This is the inward half of a toy robot's right forearm and fist, closed by an outer half on the plane z = 0. Datum: the elbow axis at the seam under the upper arm; x back, y up, z inward. The hand line starts at (0, −13) and droops 8° ahead; the fist ends about 82 mm along it.

The upper arm has a 15 mm hole through a 1.8 mm floor, then a 13.6 mm ring bore centred at y 5.7 for an 11 × 1.5 O-ring. Its 3 mm stop starts 9.6 mm from the axis; allow 32° each way.

The outer half has bosses for 2.6 × 10 screws at (−58.4, −28.8) and (7.3, −15), with 4.8 mm spigots.

A blaster's 9 × 7 mm stem enters the fist from above, 68 mm along the hand line, and ends 9 mm above it. There it plugs into a socket 4.25 wide, 3.5 thick and 5.5 deep, with two leads from the elbow. In the swivel, a rubber grommet 5.3 mm across and 5 mm long, with a 2 mm hole, keeps the leads off the edges. A child may push 20 N sideways at the muzzle, 42 mm ahead of the stem and 114 mm from the elbow axis; both halves share the load on the stops. Yearly need: 100,000.

One ABS moulding with 1.8 mm walls covers elbow, forearm and fist. It parts on the joint plane, so half the swivel and half the stem seat form without slides. Both screw wells are cored from this side, which a child sees less.

At the elbow, a 14.7 mm neck passes the upper arm's hole. An 18.6 mm flange sits above its floor, and an 11.1 mm spigot fills the O-ring. Lugs on the flange reach 11.7 mm and meet the stop with flat flanks at 32°. Half of 20 N × 114 mm puts about 107 N on 4 mm² there, or 27 MPa, which needs a test. The floor under the swivel is 2.8 mm thick, since the side load enters there. A 5.1 mm bore grips the grommet and lets the leads through.

In the fist, ribs cradle the socket and a ledge under its ends takes the push of plugging in. The stem has a seat of its own, with walls and a floor, to be glued. The muzzle load, 20 N × 42 mm = 0.84 N m of twist, then goes into the walls and not into the plug.

The model, in build123d:

```python
"""Right forearm inner."""

import functools
import math
from bisect import bisect
from collections import namedtuple
from itertools import accumulate
from build123d import *

Shape = namedtuple("Shape", "rows ends full count", defaults=[20])
WALL = 1.8
DRAFT, PIN_DRAFT, FORM_DRAFT = 1.0, 0.6, 1.5
SEAM_PLAY = 0.3
GLUE = 0.1
STOP_W = 3.0  # the stop blocks in the upper arm that the swivel's lugs meet
PEG_D = 3.0  # pegs of a guard on the left forearm; not used here
PILOT_D, PILOT_DEPTH, CLEAR_D, BOSS_D, SPIGOT_D, SPIGOT_H = 2.15, 19.0, 2.9, 5.6, 4.8, 1.0
WELL_D, WELL_OD, SEAT, LEAD_IN = 5.6, 8.2, 2.6, 0.3
SWIVEL = 32.0
SWIVEL_D, SWIVEL_BORE, SWIVEL_FLANGE_D, SWIVEL_TOP, SWIVEL_LUG = 15.0, 5.1, 18.6, 4.3, 11.7
RING_D = 11.0
RING_AT = 5.7
DROOP, ELBOW_DROP = 8.0, 13.0
ELBOW_WALL = 3.0  # from y = 0 down to the underside of the floor under the swivel; its top is at -0.2
ELBOW = Shape(((-29, -15.5, 16, 16, 16), (-11, -15.5, 16, 16, 16), (-0.2, -14, 14, 14.2, 14.2)), (16, 0), ((0.56, 0.56), (0.56, 0.56)), 16)
FOREARM = Shape(((-3, -10, 10, 10, 10), (9, -14, 14, 14, 14), (22, -15, 15, 15, 15), (38, -14, 14, 14, 14), (54, -12.5, 12.5, 12.5, 12.5)),
                (0, 0), ((0.58, 0.58), (0.58, 0.58)), 12)
CUFF = [(-57, 13), (-56, 15), (-53, 15.3), (-52, 13.4), (-48, 11)]
PALM = Shape(((50, -11.5, 11.5, 10.5, 10.5), (62, -13.5, 13.5, 12, 11), (76, -13, 13, 11.5, 10)), (0, 6), ((0.75, 0.75), (0.75, 0.75)), 14)
FIST = Shape(((-14, -80, -61, 10, 12.5), (0, -81.5, -61, 10, 12.5), (14, -80, -61, 10, 12.5)), (3, 3), ((0.8, 0.8), (0.8, 0.8)), 14)
FINGER_PITCH, FINGER_RISE = 7.2, 1.3
FINGERS = Shape(tuple((k * FINGER_PITCH / 2, -81.7 + abs(k) * 0.4 - FINGER_RISE * (k % 2), -60.5, 10.2 + 0.5 * (k % 2), 12.8 + FINGER_RISE * (k % 2))
                      for k in range(-4, 5)), (2.5, 2.5), FIST.full, 40)
THUMB = Shape(((57.5, 7, 16, 7, 14.5), (76, 8.5, 15.5, 7, 13.5)), (5, 4), ((0.6, 0.6), (0.7, 0.7)), 14)
WRIST_SCREW, ELBOW_SCREW = (-60.0, -7.5), (7.0, -3.0)
GUARD_PEGS = [(-28, 0), (-44, 0)]
GRIP_X = -68.0
GRIP_STEM = (4.5, 3.5)
GRIP_END = 9.0  # here the plug in the stem meets the socket in the fist
STEM_SEAT_FRONT, STEM_SEAT_WALL, STEM_SEAT_LEDGE = 2.0, 1.3, 0.6  # the seat in the fist that the stem is glued into
Series = namedtuple("Series", "pitch ends depth height setback hole nose grip")
PICOBLADE, JST_PH = Series(1.25, 3.0, 5.5, 3.5, 4.45, 0.5, 3.0, 1.0), Series(2.0, 3.9, 7.6, 4.8, 6.25, 0.75, 4.8, 2.0)
SOCKETS = {"Supply": (JST_PH, 2, (12.5, -9.8), -90), "Motor": (PICOBLADE, 3, (12.5, -3.0), -90), "Head": (PICOBLADE, 4, (12.5, 4.2), -90),
           "Muzzle": (PICOBLADE, 2, (12.5, 10.8), -90), "Chest": (PICOBLADE, 5, (-2.5, 13.0), 0)}


def tan(degrees):
    return math.tan(math.radians(degrees))


def across(points, way):
    return [(way * x, y) for x, y in points]


def turn_of(points):
    return sum(a[0] * b[1] - a[1] * b[0] for a, b in zip(points, [*points[1:], points[0]]))


def outline(points, radius=0.0):
    """A polygon with rounded corners, as a sketch."""
    with BuildSketch() as plan:
        Polygon(*(points if turn_of(points) > 0 else points[::-1]), align=None)
        if radius:
            fillet(plan.vertices(), radius)
    return plan.sketch


def panel(x0, x1, y0, y1, radius=0.0):
    return outline([(x0, y0), (x1, y0), (x1, y1), (x0, y1)], radius)


class Post(BasePartObject):
    """A round post or hole, d across at z0; it narrows toward z1 by the draft (widens, if that is negative)."""

    def __init__(self, d, z0, z1, draft=PIN_DRAFT, mode=Mode.ADD):
        height, seat = abs(z1 - z0), Plane((0, 0, z0), x_dir=(0.6, 0.8, 0), z_dir=(0, 0, z1 - z0))
        super().__init__(Solid.make_cone(d / 2, d / 2 - height * tan(draft), height, seat) if draft else Solid.make_cylinder(d / 2, height, seat), mode=mode)


class Prism(BasePartObject):
    """A sketch drawn at z0 and extruded to z1; it narrows on the way by the draft (widens, if that is negative)."""

    def __init__(self, sketch, z0, z1, draft=0.0, mode=Mode.ADD):
        solids = [Solid.extrude(face.moved(Pos(0, 0, z0)), (0, 0, z1 - z0)) for face in sketch.faces()]
        if draft:
            neutral = Plane((0, 0, z0), z_dir=(0, 0, z1 - z0))
            solids = [s.draft([f for f in s.faces() if abs(f.normal_at().Z) < 0.5], neutral, draft) for s in solids]
        super().__init__(Part(solids), mode=mode)


class Rib(Prism):
    """A drafted block that has its sizes at z0."""

    def __init__(self, x0, x1, y0, y1, z0, z1, draft=PIN_DRAFT, mode=Mode.ADD):
        super().__init__(panel(x0, x1, y0, y1), z0, z1, draft, mode)


class Turned(BasePartObject):
    """A round body along X through (x, radius) pairs; its seam lies beside the parting."""

    def __init__(self, profile, mode=Mode.ADD):
        points = [(profile[0][0], 0), *profile, (profile[-1][0], 0)]
        section = Face(Wire.make_polygon([(x, 0.6 * r, 0.8 * r) for x, r in points]))
        super().__init__(Solid.revolve(section, 360, Axis.X), mode=mode)


class Bore(BasePartObject):
    """A cylinder that lies in the parting, from a to b."""

    def __init__(self, d, a, b, mode=Mode.ADD):
        along = Vector(*b) - Vector(*a)
        seam = Vector(-along.Y, along.X).normalized() * 0.6 + Vector(0, 0, 0.8)
        super().__init__(Solid.make_cylinder(d / 2, along.length, Plane(a, x_dir=seam, z_dir=along)), mode=mode)


def stop_lugs(flange, reach, y0, y1, travel):
    """Two sectors on a flange round Y, whose flanks lie flat on the stop blocks at the ends of the travel."""
    apex = -STOP_W / 2 / math.sin(math.radians(travel))
    with BuildPart() as lugs:
        with Locations(Rot(0, 0, 90)):
            Turned([(y0 + 0.05, flange - 0.5), (y0 + 0.2, reach), (y1 - 0.2, reach), (y1 - 0.05, flange - 0.5)])
        for way in (1, -1):
            with Locations(Rot(90, 0, 0)):
                Prism(outline([(0, way * apex), *((x * 30 * tan(travel), way * (apex + 30)) for x in (1, -1))]), -y0 + 1, -y1 - 1, 0, Mode.SUBTRACT)
    return lugs.part


def height_of(shape, spot, side=1):
    """How far the surface of a shape lies from the parting, over a spot."""
    return max(side * point.Z for point, _ in shape.find_intersection_points(Axis((*spot, 0), (0, 0, side))))


def leave_posts(spots, d, side, floor=0.0):
    """In the room of a shell: keeps posts standing from the wall to the floor height."""
    with Locations(*spots):
        Post(d, floor, floor + side * 45, -PIN_DRAFT, Mode.SUBTRACT)


def lead_in(d, z, inward):
    """Chamfers the mouth of a bore."""
    Post(d + 2 * LEAD_IN, z, z + inward * (LEAD_IN + 0.1), 45, Mode.SUBTRACT)


def bore_bosses(room, spots, side, floor=0.0):
    """In a shell: a locating spigot and a pilot hole on each screw boss."""
    for spot in spots:
        tip = floor - side * SPIGOT_H
        with Locations(spot):
            Post(SPIGOT_D, floor, tip, DRAFT)
            Post(PILOT_D, tip, tip + side * min(height_of(room, spot, side) - side * tip - 0.5, PILOT_DEPTH), PIN_DRAFT, Mode.SUBTRACT)
            lead_in(PILOT_D, tip, side)


def bore_wells(spots, side, floor=0.0):
    """In a shell: the well for each screw head, its hole, and the recess for the other half's spigot."""
    with Locations(*spots):
        Post(WELL_D, floor + side * SEAT, floor + side * 45, -PIN_DRAFT, Mode.SUBTRACT)
        Post(CLEAR_D, floor, floor + side * (SEAT + 1), 0, Mode.SUBTRACT)
        Post(SPIGOT_D + 0.1, floor + side * SPIGOT_H, floor - side * 0.1, -2 * DRAFT, Mode.SUBTRACT)


def half_of(shape, side):
    """What lies on one side of the parting."""
    with BuildPart() as half:
        add(shape)
        Rib(-300, 300, -300, 300, 0, -side * 100, 0, Mode.SUBTRACT)
    return half.part


def smooth(rows):
    """The sizes at any place between the rows, on curves that never overshoot them."""
    places = [row[0] for row in rows]
    rates = [[(v - u) / (b[0] - a[0]) for u, v in zip(a[1:], b[1:])] for a, b in zip(rows, rows[1:])]
    slopes = [rates[0], *([2 * p * q / (p + q) if p * q > 0 else 0 for p, q in zip(a, b)] for a, b in zip(rates, rates[1:])), rates[-1]]

    def sizes(s):
        k = min(max(bisect(places, s) - 1, 0), len(rows) - 2)
        h = places[k + 1] - places[k]
        t = (s - places[k]) / h
        return [(1 + 2 * t) * (1 - t) ** 2 * a + t * (1 - t) ** 2 * h * p + t * t * (3 - 2 * t) * b + t * t * (t - 1) * h * q
                for a, b, p, q in zip(rows[k][1:], rows[k + 1][1:], slopes[k], slopes[k + 1])]

    return sizes


def sections(rows, ends, inset, count):
    """Evenly spaced sections of a form, or of the room that lies inset under its surface."""
    given, first, last = smooth(rows), rows[0][0], rows[-1][0]

    def outside(s):
        x0, x1, up, down = given(s)
        k = math.prod(math.sqrt(1 - (0.98 * (1 - abs(s - end) / depth)) ** 2) for end, depth in zip((first, last), ends) if depth and abs(s - end) < depth)
        return (-(x0 + x1 - (x1 - x0) * k) / 2, (x0 + x1 + (x1 - x0) * k) / 2, up * k, down * k)

    def section(s):
        turns = [math.pi * (k / 40 - 0.5) for k in range(41)] if inset else [0]
        tried = [[v - inset * math.cos(t) for v in outside(min(max(s + inset * math.sin(t), first), last))] for t in turns]
        x0, x1, up, down = ((min if inset > 0 else max)(column) for column in zip(*tried))
        return (s, -x0, x1, up, down)

    start, stop = (end + way * (-0.5 * abs(inset) if depth is None else inset) for end, way, depth in zip((first, last), (1, -1), ends))
    fine = [section(start + (stop - start) * k / 300) for k in range(301)]
    run = [0, *accumulate(math.hypot(b[0] - a[0], max(abs(v - u) for u, v in zip(a[1:], b[1:]))) for a, b in zip(fine, fine[1:]))]
    marks = [(min(bisect(run, at := run[-1] * k / (count - 1)) - 1, 299), at) for k in range(count)]
    return [section(fine[i][0] + (fine[i + 1][0] - fine[i][0]) * (at - run[i]) / (run[i + 1] - run[i])) for i, at in marks]


def arch(a, b, height, full, sink, lean=0.0, draft=FORM_DRAFT):
    """An arch that stands on a and b. full: how far its sides rise and its top spreads (0.55 an ellipse, 1 nearly square)."""
    a, b, (rise, spread) = Vector(*a), Vector(*b), full
    along, middle, way = (b - a).normalized(), (a + b) / 2, math.copysign(1, height)
    half, aside = (b - a).length / 2, Vector(-along.Y, along.X)
    waist = half - tan(draft) * rise * abs(height)
    poles = [(-half, -way * sink), (-waist, rise * height), (-spread * waist, height), (spread * waist, height), (waist, rise * height), (half, -way * sink)]
    return Edge.make_bspline([middle + along * u + aside * (lean * way * z) + Vector(0, 0, z) for u, z in poles], [0, 0, 0, 0, 0.5, 0.5, 1, 1, 1, 1], 3)


def closed(edge):
    return Wire([edge, Edge.make_line(edge @ 1, edge @ 0)])


@functools.cache
def form(shape, side, inset=0.0, sink=0.4):
    """A smooth solid along Y through a Shape's rows. side 1 or -1: the half above or below the parting, which reaches a little past it; 0: the whole."""
    rows, wires = sections(shape.rows, shape.ends, inset, shape.count), []
    middle, reach = (rows[0][0] + rows[-1][0]) / 2, (rows[-1][0] - rows[0][0]) / 2
    for s, x0, x1, up, down in rows:
        if side:
            wires.append(closed(arch((x0, s), (x1, s), up if side > 0 else -down, shape.full[side < 0], sink + abs(inset) / 4, (middle - s) / reach * tan(DRAFT))))
        else:
            wires.append(Wire([arch((x0, s), (x1, s), up, shape.full[0], 0, 0, 0), arch((x1, s), (x0, s), -down, shape.full[1], 0, 0, 0)]))
    return Solid.make_loft(wires)


FOREARM_AXIS = Pos(0, -ELBOW_DROP) * Rot(0, 0, DROOP)


def plug_width(series, poles):
    return (poles - 1) * series.pitch + series.ends


def on_forearm(spot):
    return tuple((FOREARM_AXIS * Pos(*spot)).position)[:2]


FOREARM_SCREWS = [on_forearm(WRIST_SCREW), on_forearm(ELBOW_SCREW)]


@functools.cache
def forearm_body(side, inset=0.0):
    """Elbow, forearm, cuff and fist of the left arm."""
    ahead = FOREARM_AXIS * Rot(0, 0, 90)
    with BuildPart() as body:
        add(form(ELBOW, side, inset))
        add(ahead * form(FOREARM, side, inset, 0.55))
        add(ahead * form(PALM, side, inset, 0.7))
        add(FOREARM_AXIS * (form(FIST, side, inset, 0.85) if inset else form(FINGERS, side, 0, 0.85)))
        add(ahead * form(THUMB, side, inset, 1.0))
        if not inset:
            with Locations(FOREARM_AXIS):
                Turned(CUFF)
        with Locations(Rot(0, 0, 90)):  # the swivel's neck, flange and spigot
            r, flange, spigot, under = (SWIVEL_D - SEAM_PLAY) / 2, SWIVEL_FLANGE_D / 2, (RING_D + GLUE) / 2, WALL + 0.1
            Turned([(-4, r - 1.5 * inset), (SWIVEL_TOP - inset - 0.2, r - 1.5 * inset), (SWIVEL_TOP - inset, 2)] if inset else
                   [(-3, r), (under, r), (under + 0.1, flange), (SWIVEL_TOP, flange), (SWIVEL_TOP + 0.1, spigot),
                    (RING_AT + 1, spigot), (RING_AT + 1.3, spigot - LEAD_IN), (RING_AT + 1.4, 2)])
        if not inset:
            add(stop_lugs(flange, SWIVEL_LUG, under + 0.1, SWIVEL_TOP, SWIVEL))
    return body.part


@functools.cache
def forearm_notches(grip):
    """The open top of the swivel, and in the right fist the hole for the blaster's stem."""
    with BuildPart() as notches:
        Bore(SWIVEL_BORE, (0, 0), (0, RING_AT + 2))
        if grip:
            w, h = GRIP_STEM[0] + GLUE, GRIP_STEM[1] + GLUE
            with Locations(FOREARM_AXIS * Pos(GRIP_X, GRIP_END) * Rot(-90, 0, 0)):
                Prism(outline([(w + 0.1, 0), (w, h), (-w, h), (-w - 0.1, 0), (-w, -h), (w, -h)]), 0, 9)
    return notches.part


@functools.cache
def forearm_half(side):
    with BuildPart() as room:
        add(forearm_body(side, WALL))
        leave_posts(FOREARM_SCREWS, BOSS_D if side > 0 else WELL_OD, side)
        with BuildPart(mode=Mode.SUBTRACT):
            Rib(-20, 20, -ELBOW_WALL, 0, -side * 2, side * 20, -PIN_DRAFT)
            Bore(SWIVEL_D - 6, (0, -5), (0, 1), Mode.SUBTRACT)
    with BuildPart() as shell:
        add(half_of(forearm_body(side), side))
        add(room.part, mode=Mode.SUBTRACT)
        if side > 0:
            bore_bosses(forearm_body(side, WALL), FOREARM_SCREWS, side)
        else:
            bore_wells(FOREARM_SCREWS, side)
    return shell.part


def socket_cradle(side):
    """In the right fist: ribs that hold the socket of the muzzle's lamp, with a ledge under its ends."""
    half, foot = plug_width(*SOCKETS["Muzzle"][:2]) / 2 + GLUE / 2, GRIP_END - PICOBLADE.depth - GLUE
    with BuildPart() as cradle:
        with Locations(FOREARM_AXIS * Pos(GRIP_X, 0)):
            for way in (1, -1):
                Prism(outline(across([(half, GRIP_END - 1), (half, foot), (1.2, foot), (1.2, foot - 1.3), (half + 1.3, foot - 1.3), (half + 1.3, GRIP_END - 1)], way)),
                      0, side * (PICOBLADE.height + GLUE) / 2)
            Rib(-half - 1.3, half + 1.3, foot - 1.3, GRIP_END - 1, side * (PICOBLADE.height + GLUE) / 2, side * 20, -PIN_DRAFT)
            Rib(-half, half, foot, GRIP_END, 0, side * 20, PIN_DRAFT, Mode.SUBTRACT)
            Rib(-0.7, 0.7, foot - 1, GRIP_END - 1, side * (PICOBLADE.height + GLUE) / 2, side * 20, -PIN_DRAFT)
        add(forearm_body(side, WALL / 2), mode=Mode.INTERSECT)
    return cradle.part


def stem_seat(side):
    """In the right fist: walls and a floor round the blaster's stem, cored out beside a rib that carries its flat side."""
    w, half = GRIP_STEM[0] + GLUE, (plug_width(*SOCKETS["Muzzle"][:2]) + GLUE) / 2
    with BuildPart() as seat:
        with Locations(FOREARM_AXIS * Pos(GRIP_X, GRIP_END)):
            Rib(-w - STEM_SEAT_FRONT, w + STEM_SEAT_WALL, -STEM_SEAT_WALL, 10, 0, side * 20, -PIN_DRAFT)
            Rib(-half, half, -2 * STEM_SEAT_WALL, 1, 0, side * (PICOBLADE.height + GLUE) / 2, 0, Mode.SUBTRACT)
            for way in (1, -1):
                Rib(*sorted((way * STEM_SEAT_WALL / 2, way * (w - GLUE))), STEM_SEAT_LEDGE, 12, 0, side * 20, PIN_DRAFT, Mode.SUBTRACT)
        add(forearm_body(side, WALL / 2), mode=Mode.INTERSECT)
    return seat.part


side = -1
right = True

with BuildPart() as shell:
    add(forearm_half(side))
    if right:
        add(socket_cradle(side))
        add(stem_seat(side))
    add(forearm_notches(right), mode=Mode.SUBTRACT)
    if right:
        mirror(about=Plane.XY, mode=Mode.REPLACE)
    elif side > 0:
        with Locations(*map(on_forearm, GUARD_PEGS)):
            Post(PEG_D + GLUE, 8, 20, 0, Mode.SUBTRACT)

result = shell.part
```
